This is the bed of a motor-driven slide that shifts a 0.4 kg liquid vessel by 50 mm. Two a year.

Datum: x from the motor's flange, negative away from it; y from the middle; z from the mounting grid.
- Two rails, 7 mm wide and 135 mm long, from x = -65, at y = ±14, z = 24; M2 screws every 15 mm from x = -72.5.
- Drive bracket, 40 mm wide, from x = -59, seated at z = 10 and reaching down to z = 2 beyond x = -16; M3 at x = -54.5 and 3 mm dowels at x = -47, all at y = ±15.
- Screw axis at z = 22. The nut's holder, 19 mm wide, reaches down to z = 11.5.
- M3 stop screws at x = -184.75 and -119.25, y = 0.
- Two feet below z = 6; M3 at x = -170 and -95, y = ±15.
- End bearing block at x = -204; M3 at y = ±15, z = 12 and 20.
- Limit switches on the side y = 20; M1.6 pairs 6.5 mm apart about x = -182.4 and -98.4, z = 16.
- A stall puts 230 N along the screw.

Everything that must line up sits on this bed, so it is one milled piece of 6061, 174 x 40 x 19 mm. Rail seats, bracket seat and dowel holes are cut from above in one clamping.

A channel 20 mm wide gives the nut's holder 0.5 mm at each side and 1.5 mm below. The 10 mm walls beside it carry the rails. Shoulders 1 mm high at y = ±17.5 locate the rails' outer edges, so they go on parallel.

The floor is 4 mm thick, which gives the M3 stop and bracket screws eight turns. Its weakest place is the bare strip between the walls' end at x = -65 and the bracket. There, 230 N acts 14 mm above the floor's middle: 3.2 N m on 40 x 4 mm, or about 32 MPa with the direct pull. 6061-T6 yields above 240 MPa.

The model, in build123d:

```python
"""Sample base."""

from collections import namedtuple
from build123d import *

RIGHT = (1, 0, 0)
BACK = (0, 1, 0)
FRONT = (0, -1, 0)
UP = (0, 0, 1)
DOWN = (0, 0, -1)
STANDING = (Align.CENTER, Align.CENTER, Align.MIN)
SIDES = (-1, 1)
LEAD_IN = 0.4
PITCH = {1.6: 0.35, 2: 0.4, 2.5: 0.45, 3: 0.5, 6: 1}
CLEARANCE = {1.6: 2, 2: 2.4, 2.5: 2.9, 3: 3.4, 6: 6.6}
COUNTERBORE = {2: 4.2, 2.5: 5, 3: 6, 6: 11}
CAP_HEAD = {1.6: (3, 1.5), 2: (3.8, 1.5), 2.5: (4.5, 2), 3: (5.5, 2.5), 6: (10, 5)}  # ISO 4762: head, key
Holes = namedtuple("Holes", "name kind at way d depth blind sink_d sink", defaults=(False, 0, 0))


def tapped(name, at, way, size, depth, blind=True):
    return Holes(name, "tapped", at, way, size, depth, blind)


def clear(name, at, way, size, depth, sink=0):
    return Holes(name, "plain", at, way, CLEARANCE[size], depth, False, COUNTERBORE[size] if sink else 0, sink)


def grid(xs, ys, zs):
    return [(x, y, z) for x in xs for y in ys for z in zs]


def pair(size, middle=0):
    return (middle - size / 2, middle + size / 2)


def row(count, pitch, middle=0):
    return [middle + (k - (count - 1) / 2) * pitch for k in range(count)]


GRID = 25
CROSS_Z = 177.5
AXIS_Z = 22
STAGE_W = 40
STAGE_FOOT_T = 6
STAGE_FOOT_PITCH = 3 * GRID
CHANNEL_W, FLOOR_Z, RAIL_Z, SHOULDER_H, WALL_Y = 20, 10, 24, 1, 15
RAIL_Y = 14
RAIL_W = 7
RAIL_PITCH = 15
RAIL_START = -65
BRACKET_X = -59
SEAT_X = -30
CAGE_H = 24
END_SCREW_Z = (12, 20)
CARRIAGE_L = 44
HANGER_L = 10
LUG_L = HANGER_L
LUG_X = (CARRIAGE_L - LUG_L) / 2
SWITCH_PITCH = 6.5
LEVER_HINGE = (-5.4, 5.3)
LEVER_L = 10.8
SWITCH_Z = 16
DOWEL_TIGHT = 0.03
HANGER_X = (-CARRIAGE_L / 2, HANGER_L - CARRIAGE_L / 2)
Stage = namedtuple("Stage", "name end rail carriage travel feet")  # the base's far end, the rails' length, the carriage's place and travel, the middle between the feet
LIFT_MOTOR_H = 339
SAMPLE_MOTOR_X = 132.5
LIFT = Stage("Lift", -249, 180, -130, (-5, 45), CROSS_Z - LIFT_MOTOR_H)
SAMPLE = Stage("Sample", -204, 135, -135, (-25, 25), -SAMPLE_MOTOR_X)
CLEAT_X = -229
CLEAT_PITCH = 24
CLEAT_Z = 16
BRACKET_SCREWS = clear("Hold-down holes", grid([BRACKET_X + 4.5], pair(2 * WALL_Y), [AXIS_Z + CAGE_H / 2]), DOWN, 3, CAGE_H, 3)
BRACKET_DOWELS = Holes("Dowel holes", "reamed", grid([BRACKET_X + 12], pair(2 * WALL_Y), [FLOOR_Z]), UP, 3, 5, True)
CLEAT_TAPS = tapped("Cleat holes", grid(pair(CLEAT_PITCH, CLEAT_X), [-STAGE_W / 2], [CLEAT_Z]), BACK, 3, (STAGE_W - CHANNEL_W) / 2, blind=False)


def rail_holes(stage):
    return row(stage.rail // RAIL_PITCH, RAIL_PITCH, RAIL_START - stage.rail / 2)


def switch_places(stage):
    """At the hard stop the roller is under the middle of its lug; it has tripped 2.5 mm earlier."""
    return [stage.carriage + end + s * LUG_X - LEVER_HINGE[0] - LEVER_L for s, end in zip(SIDES, stage.travel)]


def base_holes(stage):
    seat = FLOOR_Z - STAGE_FOOT_T
    stops = [stage.carriage + end + face + s * CAP_HEAD[3][0] / 2 for s, end, face in zip(SIDES, stage.travel, HANGER_X)]
    holes = {
        "rails": tapped("Rail holes", grid(rail_holes(stage), pair(2 * RAIL_Y), [RAIL_Z]), DOWN, 2, 4.5),
        "stops": tapped("Stop screw holes", grid(stops, [0], [FLOOR_Z]), DOWN, 3, seat, blind=False),
        "bracket": tapped("Bracket holes", [(x, y, FLOOR_Z) for x, y, _ in BRACKET_SCREWS.at], DOWN, 3, seat, blind=False),
        "dowels": Holes("Dowel holes", "reamed", BRACKET_DOWELS.at, DOWN, BRACKET_DOWELS.d - DOWEL_TIGHT, seat),
        "feet": tapped("Foot holes", grid(pair(STAGE_FOOT_PITCH, stage.feet), pair(2 * WALL_Y), [STAGE_FOOT_T]), UP, 3, 6.5),
        "switches": tapped("Switch holes", grid([x for at in switch_places(stage) for x in pair(SWITCH_PITCH, at)], [STAGE_W / 2], [SWITCH_Z]), FRONT, 1.6, 5),
        "end": tapped("End block holes", grid([stage.end], pair(2 * WALL_Y), END_SCREW_Z), RIGHT, 3, 9),
    }
    return holes | ({"cleat": CLEAT_TAPS} if stage is LIFT else {})


def drill(*groups):
    """Cuts groups of holes into the part being built. A blind thread's core runs on for two pitches."""
    for holes in groups:
        with Locations(*[Plane(at, z_dir=holes.way) for at in holes.at]):
            Cylinder(holes.d / 2, holes.depth, align=STANDING, mode=Mode.SUBTRACT)
            if holes.kind == "tapped" and holes.blind:
                Cylinder((holes.d - PITCH[holes.d]) / 2, holes.depth + 2 * PITCH[holes.d], align=STANDING, mode=Mode.SUBTRACT)
            if holes.sink:
                Cylinder(holes.sink_d / 2, holes.sink, align=STANDING, mode=Mode.SUBTRACT)
            if holes.kind == "bored":
                Cone(holes.d / 2 + LEAD_IN, holes.d / 2, LEAD_IN, align=STANDING, mode=Mode.SUBTRACT)


def block(xs, ys, zs, mode=Mode.ADD):
    """A rectangular boss or step between the given limits."""
    with Locations((min(xs), min(ys), min(zs))):
        Box(*(abs(b - a) for a, b in (xs, ys, zs)), align=Align.MIN, mode=mode)


stage = SAMPLE

length, top = (stage.end, SEAT_X), RAIL_Z + SHOULDER_H
with BuildPart() as base:
    block(length, pair(STAGE_W), (STAGE_FOOT_T, top))
    block(length, pair(2 * RAIL_Y + RAIL_W), (RAIL_Z, top), Mode.SUBTRACT)  # rail seats, between two shoulders
    block(length, pair(CHANNEL_W), (FLOOR_Z, top), Mode.SUBTRACT)
    block((RAIL_START, SEAT_X), pair(STAGE_W), (FLOOR_Z, top), Mode.SUBTRACT)  # seat of the motor bracket
    drill(*base_holes(stage).values())

result = base.part
```
